- Closes the inner end of a UAV's removable wing panel and passes the tail's twisting load into the tubes that carry the panel.
- Datum: the leading edge at the root, on the chord plane. Chord 366 mm; the section comes from the wing's surface data.
- Two carbon sleeves pass through: 42 mm across at 114 aft and 10 up, and 18 mm across at 240 aft and 6.5 up.
- A 12 mm round plug sits at 200 aft and 5 up.
- The spar's web, 6 mm thick, butts on the outboard face at 150 aft.
- Skins are 0.8 mm thick and bonded round the edge. The inboard face bears on the fuselage fairing.
- Load: 100 N at the tail on this side, 1.32 m behind the sleeves: 132 N m between the two.
- Fuel may be spilt on it.
- Make 120 a year.

The two sleeves are only 126 mm apart, so 132 N m becomes a couple of about 1,050 N, pressing on the edges of two holes. That decides the thickness. In 12 mm plywood the small hole sees 1,050 / (18 x 12) = 4.9 MPa. A 3 mm rib would see 19, too near crushing for a joint that is loaded on every flight.

Birch plywood suits it, because it bonds to skins, web and sleeves alike, and its crossed plies resist splitting round the holes. The laser cuts outline and holes together, which fixes the spacing of the sleeves. It is sealed against petrol.

The outline is the wing section less skin and bond line, taken at the outboard face, where the tapering wing is smaller. Sleeve holes have 0.15 mm of play for glue. About 5 mm of wood remains under the large one. The rib ends 18 mm ahead of the trailing edge, where the section becomes too thin to be useful.

CAD program (CadQuery, mm):

```python
"""Root rib. The solid's x runs aft from the aircraft's nose, so that the leading edge at the root lies at x = 1098; its y runs up from the chord plane, and its z = 0 is the middle of the thickness.
In the code below, x runs out along the wing, y aft and z up."""

import math
import cadquery as cq

BOND = 0.1  # bond line round ribs and frames
CLOTH_T = 0.2  # one ply of carbon cloth
SLOT_PLAY = 0.15
WING_SHEET = 0.5
SKIN = WING_SHEET + BOND + CLOTH_T
WING_ROOT, WING_END = (200, 1098, 1464), (2060, 1184, 1388)
EDGE = 0.8
FOIL = {1: ([(0, 0), (0.0125, 0.026), (0.05, 0.053), (0.1, 0.074), (0.2, 0.096), (0.3, 0.103), (0.4, 0.1), (0.5, 0.091), (0.6, 0.078),
             (0.7, 0.06), (0.8, 0.04)], 0.7, 0.2),
        -1: ([(0, 0), (0.0125, 0.018), (0.05, 0.032), (0.1, 0.04), (0.2, 0.044), (0.3, 0.044), (0.44, 0.0392), (0.6, 0.028)], 0.44, 0.07)}
RIBS = {"root": (206, 12)}
JOINERS = {"main": (1212, 10, 42), "rear": (1338, 6.5, 18)}
LEAD_Y, LEAD_Z, PLUG_D = 1298, 5, 12  # the harness inside the wing


def smooth(xs, ys, x):
    """A curve through the given values that never overshoots them."""
    steps = [b - a for a, b in zip(xs, xs[1:])]
    rates = [(b - a) / h for a, b, h in zip(ys, ys[1:], steps)]
    slopes = [rates[0], *(3 * (g + h) / ((g + 2 * h) / p + (2 * g + h) / q) if p * q > 0 else 0 for p, q, g, h in zip(rates, rates[1:], steps, steps[1:])), rates[-1]]
    k = min(max(sum(v <= x for v in xs) - 1, 0), len(steps) - 1)
    t, h = (x - xs[k]) / steps[k], steps[k]
    return (1 + 2 * t) * (1 - t) ** 2 * ys[k] + t * (1 - t) ** 2 * h * slopes[k] + t * t * (3 - 2 * t) * ys[k + 1] + t * t * (t - 1) * h * slopes[k + 1]


def spread(a, b, count):
    return [a + (b - a) * k / (count - 1) for k in range(count)]


def wing_edges(x):
    share = (x - WING_ROOT[0]) / (WING_END[0] - WING_ROOT[0])
    return [a + (b - a) * share for a, b in zip(WING_ROOT[1:], WING_END[1:])]


def foil_height(share, chord, side):
    rows, straight, slope = FOIL[side]
    if share >= straight:
        height = slope * (1 - share)
    else:
        height = smooth([math.sqrt(r[0]) for r in rows], [r[1] for r in rows], math.sqrt(share))
    return chord * height + EDGE * min(share / 0.2, 1) * (2 - min(share / 0.2, 1))


def inset_curve(curve, stations, inset):
    """Points (y, height) of a curve that runs aft, moved inward."""
    points = []
    for s in stations:
        (y, h), (y0, h0), (y1, h1) = curve(s), curve(max(s - 1e-5, 0)), curve(s + 1e-5)
        length = math.hypot(y1 - y0, h1 - h0)
        points.append((y + inset * (h1 - h0) / length, h - inset * (y1 - y0) / length) if s else (y + inset, 0))
    return points


def foil_points(front, rear, side, inset=0.0):
    """The curved front of one face, and last the point at the trailing edge."""
    chord = rear - front
    return inset_curve(lambda u: (front + chord * u * u, foil_height(u * u, chord, side)), spread(0, math.sqrt(FOIL[side][1]), 17) + [1], inset)


def foil_side(front, rear, side, inset, end):
    """One face of a wing section: its curved front, and the point where its straight rear is cut off."""
    points = foil_points(front, rear, side, inset)
    (y0, h0), (y1, h1) = points[-2:]
    return [(y, side * h) for y, h in points[:-1]], (end, side * (h0 + (h1 - h0) * (end - y0) / (y1 - y0)))


x, thickness = RIBS["root"]
front, rear = wing_edges(x + thickness / 2)
end = rear - 18
upper, upper_end = foil_side(front, rear, 1, SKIN + BOND, end)
lower, lower_end = foil_side(front, rear, -1, SKIN + BOND, end)
nose = upper[::-1] + lower[1:]

outline = (
    cq.Workplane("XY", origin=(0, 0, -thickness / 2))
    .spline(nose, parameters=list(range(len(nose))))
    .lineTo(*lower_end)
    .lineTo(*upper_end)
    .close()
)
for y, z, d in JOINERS.values():
    outline = outline.moveTo(y, z).circle((d + SLOT_PLAY) / 2)
outline = outline.moveTo(LEAD_Y, LEAD_Z).circle((PLUG_D + 0.1) / 2)

result = outline.extrude(thickness)
```
